Rollers guide the boom and the saddle of a large welding manipulator along square steel bars that stand on edge, 35 mm and 40 mm across the flats. One roller must suit both. The bar's edge lies 84 mm from the roller's axis. The roller turns on two sealed taper roller bearings, 80 mm outside and 20 mm wide, on a fixed pin. Its supports are 68.5 mm apart at the tightest place, where a 10 mm spacer takes part of the gap. The nearest wall is 110 mm from the axis. The worst radial load is 75 kN, at no more than 2 m/min, in flux dust. With eight to a machine, 320 are made a year.

A bar on edge calls for a vee of 90°, which also guides sideways. At 75 kN each flank takes 53 kN. The roller is 200 mm across, so its flanks are 20 mm long, and the contact pressure is about 860 N/mm². That rules out mild steel; the roller is 42CrMo4, hardened, then ground in the vee.

A narrow relief at the vee's root, with its floor at 82 mm radius, keeps the bar's edge from touching. The load stays on the flanks, and the grinding wheel has room to run out. The same vee takes both bars, since only the edge's position matters.

The width is 52 mm: two 20 mm bearing seats and a 12 mm shoulder between them. The seats are 79.97 mm, a press fit, since the cups turn under a load that stands still. The shoulder's bore is 70 mm. The profile is symmetrical, so the roller fits either way round.

The model, in FreeCAD:

```python
"""Guide roller."""

import FreeCAD as App
import Part
from FreeCAD import Vector

CUP_FIT = 0.03  # N7 seats for the rollers' cups
ROLLER_D, ROLLER_W, ROLLER_APEX, ROLLER_RELIEF = 200, 52, 84, 4
TAPER_D = 80
TAPER_W = 20
ROLLER_SHOULDER_D = 70


def turned(profile):
    """A body of revolution about z from its half section (r, z)."""
    points = [Vector(r, 0, z) for r, z in profile]
    section = Part.Face(Part.makePolygon(points + points[:1]))
    return section.revolve(Vector(0, 0, 0), Vector(0, 0, 1), 360)


ROLLER_FLANK = [(ROLLER_D / 2, ROLLER_D / 2 - ROLLER_APEX), (ROLLER_APEX + ROLLER_RELIEF / 2, ROLLER_RELIEF / 2)]
ROLLER_RIM = [(ROLLER_D / 2 - 1.5, ROLLER_W / 2), (ROLLER_D / 2, ROLLER_W / 2 - 1.5)]
ROLLER_BORE = TAPER_D - CUP_FIT
ROLLER_SEAT = [(ROLLER_BORE / 2 + 1, ROLLER_W / 2), (ROLLER_BORE / 2, ROLLER_W / 2 - 1), (ROLLER_BORE / 2, ROLLER_W / 2 - TAPER_W), (ROLLER_SHOULDER_D / 2, ROLLER_W / 2 - TAPER_W)]

half = ROLLER_SEAT[::-1] + ROLLER_RIM + ROLLER_FLANK + [(ROLLER_APEX - ROLLER_RELIEF / 2, ROLLER_RELIEF / 2)]

result = turned(half + [(r, -z) for r, z in half[::-1]])
Part.show(result)
```
